The battery bay in the back of a hand-held transmitter needs a door that opens without tools. Volume is 2,000 a year.

Datum: the middle of the recess, at the case's outer face, x along its length, z inward. The recess is about 142.4 × 67.4 mm and 2.1 mm deep, with a ledge 2.5 mm wide all round. The case's skin is 2 mm thick. Behind it, pockets open through the recess's end walls: two at the −x end, centred at y = ±17, and one at the +x end at y = 0. Each is at least 15 mm wide and reaches 3 mm beyond the recess. All three also cut through the ledge, and are as deep as the bay.

The cell holder ends at x = 61; between it and the +x wall there is 20 mm of depth. A fingernail dish in the case lies outside the +x end. The cells are held by their holder, so the door only covers them. It will be opened hundreds of times.

Opening by one fingernail suggests hooks at one end and a spring catch at the other, all in one ABS moulding.

The plate is 141.8 × 66.8 × 2 mm. That leaves 0.3 mm all round and sets it 0.1 mm below the case. At the −x end two tabs, 12 mm wide and 1.5 mm thick, reach 2.5 mm out and hook under the skin.

At the other end a U-shaped spring, 1.5 mm thick, dips 13 mm into the free space beside the cells. The plate is cut away round it so that its outer leg can move. Its barb goes 1 mm under the skin, and more than half of that still holds if the lid slides toward its tabs. Both legs bend, so 1 mm of travel strains them only about 1%. A ramp on the barb lets the lid snap shut.

The spring narrows toward its bend, so it leaves the mould freely.

CAD program (build123d, mm):

```python
"""Cell lid. From its outer face: two tabs hook under one end of the recess, and a U-shaped spring with a barb snaps under the other."""

import math
from build123d import *

SIDES = (-1, 1)
DRAFT = 1
SHUT_OFF = 4  # the lean of faces on which a mould's halves shut
TX_WALL = 2
LID = (141.8, 66.8, 5.2)
LID_PLAY = 0.3
HOOK_W = 12
HOOK_T = 1.5
TAB_Y = 17
TAB_ROOT = 4
TAB_REACH = 2.5
LATCH_W = 8.4
LATCH_H = 13
LATCH_BARB = 1
LATCH_RAMP = 3


def tan(angle):
    return math.tan(math.radians(angle))


RECESS_X = LID[0] / 2 + LID_PLAY
LATCH_SIDE = [(HOOK_W / 2, 0), (HOOK_W / 2, TX_WALL), (HOOK_W / 2 - (LATCH_H - TX_WALL) * tan(SHUT_OFF), LATCH_H)]


def latch_form(inset):
    """The lid's U-shaped latch as a solid with its barb, or less inset and without; it narrows toward its bend."""
    end, barb = LID[0] / 2, RECESS_X + LATCH_BARB
    with BuildPart() as latch:
        with BuildSketch(Plane.XZ) as section:
            with Locations((end - LATCH_W / 2, 0)):
                Trapezoid(LATCH_W - 2 * inset, LATCH_H - inset, 90 - DRAFT, align=(Align.CENTER, Align.MIN))
            fillet(section.vertices().group_by(Axis.Y)[-1], 3.5 - inset)
            if not inset:
                Polygon((end - 0.5, TX_WALL), (barb, TX_WALL), (barb, TX_WALL + 0.5), (end - 0.5, TX_WALL + 0.5 + LATCH_RAMP), align=None)
        extrude(amount=HOOK_W / 2, both=True)
        with BuildSketch(Plane.YZ):
            Polygon(*[(s * y, z) for s in SIDES for y, z in LATCH_SIDE[::s]], align=None)
        extrude(amount=LID[0], mode=Mode.INTERSECT)
    return latch.part


end = LID[0] / 2
with BuildPart() as lid:
    with BuildSketch():
        RectangleRounded(*LID)
        with Locations((end, 0)):
            Rectangle(2 * (LATCH_W - HOOK_T), HOOK_W + 3, mode=Mode.SUBTRACT)
    extrude(amount=TX_WALL)
    with BuildSketch(Plane.XY.offset(TX_WALL)):
        with Locations(*[(-end - TAB_REACH, s * TAB_Y) for s in SIDES]):
            Rectangle(TAB_REACH + TAB_ROOT, HOOK_W, align=(Align.MIN, Align.CENTER))
    extrude(amount=HOOK_T)
    add(latch_form(0))
    add(latch_form(HOOK_T), mode=Mode.SUBTRACT)

result = lid.part
```
